One bar links the two buttons of a bathroom lock through doors 35 to 45 mm thick, which may be squeezed by 3 mm, and works the lock between them in a quarter turn of up to 180 N mm. Along the axis from the door's outside face, outward positive, the outside button's socket runs from 40 to a floor at 56 mm; the inside button's opens at -75 mm in a 35 mm door and -85 mm in a 45 mm one, and is 22 mm deep. Between them the bar passes a 5 mm bore from 4 to -49 mm, and at 15.9 mm it must bear on two opposite ramps, 6 to 7.5 mm from the axis in a 15.4 mm tube, which press it outward with 5 to 9 N; the tube is free up to 21.5 mm. The inside button is pushed on blind, and 200,000 bars are needed a year.

A flat bar can turn both sockets and slide in them, and it is one blanking from 1.6 mm C45, hardened, zinc plated and baked.

The 5 mm bore sets the width. At 4.4 mm the corners sweep 4.68 mm, which leaves 0.16 mm a side. At 180 N mm the shear is 180 / (0.263 x 4.4 x 1.6²), about 60 MPa.

The outer end rests on the socket's floor at 56 mm and so takes the ramps' push. The inner end is at -93.5 mm. That is 0.5 mm short of the inside socket's floor in a squeezed 35 mm door, and 8.5 mm into the socket in a 45 mm one. It narrows over its last 3 mm, so the button finds it blind.

Two shoulders, 14.8 mm across and 4 mm long, start at 15.9 mm. Their corners are rounded by 0.8 mm, so they bear on the inner 0.6 mm of each ramp, from 6 to 6.6 mm from the axis, which is enough for half of 9 N. Their edges sweep a radius of 7.44 mm and clear the tube by 0.26 mm a side.

The part in CadQuery (millimetres):

```python
"""Turn bar."""

import cadquery as cq

DOOR = 35
CLAMP = 3  # the screws can draw the two halves this much closer than the thinnest door
SOCKET_Z = 56
TURN_SOCKET_Z = 62
BAR_W, BAR_T, TEE_HALF, TEE_Z, TEE_L = 4.4, 1.6, 7.4, 15.9, 4


def mirrored(half):
    """A whole outline from its half above the x axis."""
    return half + [(x, -y, *r) for x, y, *r in reversed(half) if y]


BAR_TIP = CLAMP + 0.5 - DOOR - TURN_SOCKET_Z
BAR_OUTLINE = mirrored([(SOCKET_Z, BAR_W / 2, 0.8), (TEE_Z + TEE_L, BAR_W / 2, 0.8), (TEE_Z + TEE_L, TEE_HALF, 0.8), (TEE_Z, TEE_HALF, 0.8),
                        (TEE_Z, BAR_W / 2, 0.8), (BAR_TIP + 3, BAR_W / 2, 2), (BAR_TIP, 0.7, 0.8)])

bar = cq.Workplane("XY").polyline([c[:2] for c in BAR_OUTLINE]).close().extrude(BAR_T)
for x, y, r in BAR_OUTLINE:
    bar = bar.edges(cq.selectors.NearestToPointSelector((x, y, BAR_T / 2))).fillet(r)

result = bar
```
